- Carries drive from a long forearm shaft to a small bevel gear in a robot's wrist. It runs inside another hollow shaft.
- Datum: the point where the bevel gears' axes cross; distances run back toward the elbow.
- Bevel gear: bore 14.98 mm, from 14 to 31, with a 5 mm wide key. A 1.5 mm shim lies behind it.
- Front bearing: needle type, bore 15, from 32.5 to 50.5. It allows no shaft fit tighter than k5.
- Rear bearing: ball type, bore 15, from 153 to 160, fitted from the elbow end.
- The hollow shaft's bore between them is 24 mm.
- The forearm shaft ends at 168. It has an internal spline of module 0.8, 16 teeth and 20° pressure angle, 22 deep, with a 15 mm relief 4 long beyond it, and must slide a little as the arm warms.
- Peak torque 25 N m, reversing, up to 2,600 rpm. 1,000 a year.

The thinnest place decides the steel. Ahead of the spline the shaft necks to 10.5 mm, just under the 10.8 mm tooth root, so that the hob can run out. In 8 mm of neck that takes a small hob, of 30 mm at most: the usual 50 mm one needs 10 mm and would cut into the rear bearing's seat. At 25 N m that neck sees 16T/πd³ = 110 MPa in torsion, reversing. Square corners would more than double that, so both of the neck's have a 1 mm radius, and the hob runs out through the one beside the teeth. The peak is then about 1.5 × 110 = 165 MPa. Quenched and tempered to 1,000 MPa, 42CrMo4 stands about 300 MPa in reversing torsion and carries this with room to spare; soft-annealed, it stands only some 200 MPa. The shaft is therefore turned from quenched and tempered bright bar.

The spline is 20 mm long and enters its hub fully, with 6 mm left beyond its end for sliding. Its tips measure 14.4 mm, so the rear bearing passes over them to its 15 mm seat.

Between the bearings the shaft is 19 mm. That gives each a 2 mm shoulder and leaves 2.5 mm to the hollow shaft.

The front seat is ground to 15.005 mm, within the needle bearing's k5 limit, and runs on under shim and gear as one diameter. The gear's smaller bore still makes a 0.025 mm press there, and a 14 mm keyseat sets its angle.

The model, in FreeCAD:

```python
"""Stub shaft. z = 0 is the spline's free end, 188 mm from the point where the bevel gears' axes cross; z runs toward that point."""

import math
import FreeCAD as App
import Part
from FreeCAD import Vector

X, Z = Vector(1, 0, 0), Vector(0, 0, 1)
LEAD_IN = 0.5
SNUG = 0.012  # a shaft's seat is ground this much over size


def polar(radius, angle):
    return Vector(radius * math.cos(math.radians(angle)), radius * math.sin(math.radians(angle)), 0)


def line(start, end):
    return Part.LineSegment(start, end).toShape()


def arc(start, middle, end):
    return Part.Arc(start, middle, end).toShape()


# The sliding involute spline
MODULE, TEETH, SPLINE_LENGTH = 0.8, 16, 20

NEEDLE_SEAT = 0.005
NECK_RADIUS = 1  # in both corners of the neck, where square ones would more than double the stress
# (diameter, length) steps from z = 0
STUB = ((MODULE * (TEETH + 2), SPLINE_LENGTH), (10.5, 8), (15 + SNUG, 7), (19, 102.5), (15 + NEEDLE_SEAT, 36.5))

# A round-ended parallel key on the +x side of the shaft, its middle at KEY_Z
KEY_D, KEY_Z, KEY_WIDTH, KEY_LENGTH, KEY_DEPTH = 15, 166, 5, 14, 3


def turn():
    """The round piece, with a lead-in on each edge that stands out, but for the neck's."""
    spline, neck, seat, body, needle = [d / 2 for d, _ in STUB]
    z = [sum(length for _, length in STUB[:k]) for k in range(len(STUB) + 1)]
    r = NECK_RADIUS
    bend = r * math.sqrt(0.5)
    low = Vector(neck + r, 0, z[1] + r)
    high = Vector(neck + r, 0, z[2] - r)

    neck_edges = [
        arc(Vector(neck + r, 0, z[1]), low + Vector(-bend, 0, -bend), Vector(neck, 0, z[1] + r)),
        line(Vector(neck, 0, z[1] + r), Vector(neck, 0, z[2] - r)),
        arc(Vector(neck, 0, z[2] - r), high + Vector(-bend, 0, bend), Vector(neck + r, 0, z[2])),
    ]
    points = [
        (neck + r, z[2]),
        (seat, z[2]),
        (seat, z[3]),
        (body - LEAD_IN, z[3]),
        (body, z[3] + LEAD_IN),
        (body, z[4] - LEAD_IN),
        (body - LEAD_IN, z[4]),
        (needle, z[4]),
        (needle, z[5] - LEAD_IN),
        (needle - LEAD_IN, z[5]),
        (0, z[5]),
        (0, 0),
        (spline - LEAD_IN, 0),
        (spline, LEAD_IN),
        (spline, z[1]),
        (neck + r, z[1]),
    ]
    points = [Vector(x, 0, height) for x, height in points]
    outline = neck_edges + [line(a, b) for a, b in zip(points, points[1:])]
    shaft = Part.Face(Part.Wire(outline)).revolve(Vector(0, 0, 0), Z, 360)
    # the seam goes in a gap between two teeth, away from the key
    return shaft.rotated(Vector(0, 0, 0), Z, 180 + 180 / TEETH)


def keyseat():
    x = KEY_D / 2 - KEY_DEPTH
    half = KEY_WIDTH / 2
    straight = KEY_LENGTH / 2 - half
    a = Vector(x, -half, KEY_Z - straight)
    b = Vector(x, -half, KEY_Z + straight)
    c = Vector(x, half, KEY_Z + straight)
    d = Vector(x, half, KEY_Z - straight)
    outline = Part.Wire([
        line(a, b),
        arc(b, Vector(x, 0, KEY_Z + KEY_LENGTH / 2), c),
        line(c, d),
        arc(d, Vector(x, 0, KEY_Z - KEY_LENGTH / 2), a),
    ])
    return Part.Face(outline).extrude(X * (KEY_DEPTH + 1))


SPLINE_PLAY, PRESSURE_ANGLE = 0.04, math.radians(20)


def toothed(module, teeth, backlash, addendum=1):
    """An involute gear's outline, with the root that a hob leaves. A tooth lies on +x."""
    pitch = module * teeth / 2
    base, nose = pitch * math.cos(PRESSURE_ANGLE), 0.38 * module
    involute = lambda r: math.tan(math.acos(base / r)) - math.acos(base / r)
    half = math.pi * module / 4 - backlash / 2
    sunk = 1.25 * module - nose
    aside = half + sunk * math.tan(PRESSURE_ANGLE) + nose / math.cos(PRESSURE_ANGLE)
    flank = []
    for slope in (math.pi / 2, math.pi / 4, PRESSURE_ANGLE):
        roll = sunk / math.tan(slope)
        u, v = pitch - sunk - nose * math.sin(slope), -roll - nose * math.cos(slope)
        flank.append((math.hypot(u, v), math.atan2(v, u) + (aside + roll) / pitch))
    flank += [(r, half / pitch + involute(pitch) - involute(r)) for r in (pitch, pitch + addendum * module)]
    tooth = [(r, -a) for r, a in flank] + flank[::-1]
    p = [polar(r, math.degrees(a) + 360 * k / teeth) for k in range(teeth + 1) for r, a in tooth]
    edges = []
    for n in range(0, len(tooth) * teeth, len(tooth)):
        edges += [
            arc(*p[n:n + 3]),
            arc(*p[n + 2:n + 5]),
            line(p[n + 4], p[n + 5]),
            arc(*p[n + 5:n + 8]),
            arc(*p[n + 7:n + 10]),
            line(p[n + 9], p[n + 10]),
        ]
    return Part.Wire(edges)


def spline_gaps(runout=0):
    """The gaps between the shaft's teeth. runout: how far they go on, through the radius at the teeth's end."""
    length = SPLINE_LENGTH + runout
    teeth = Part.Face(toothed(MODULE, TEETH, SPLINE_PLAY, 1.1)).extrude(Z * length)
    return Part.makeCylinder(STUB[0][0] / 2 + 1, length).cut(teeth)


piece = turn()
piece = piece.cut(keyseat())
piece = piece.cut(spline_gaps(NECK_RADIUS))

result = piece
Part.show(result)
```
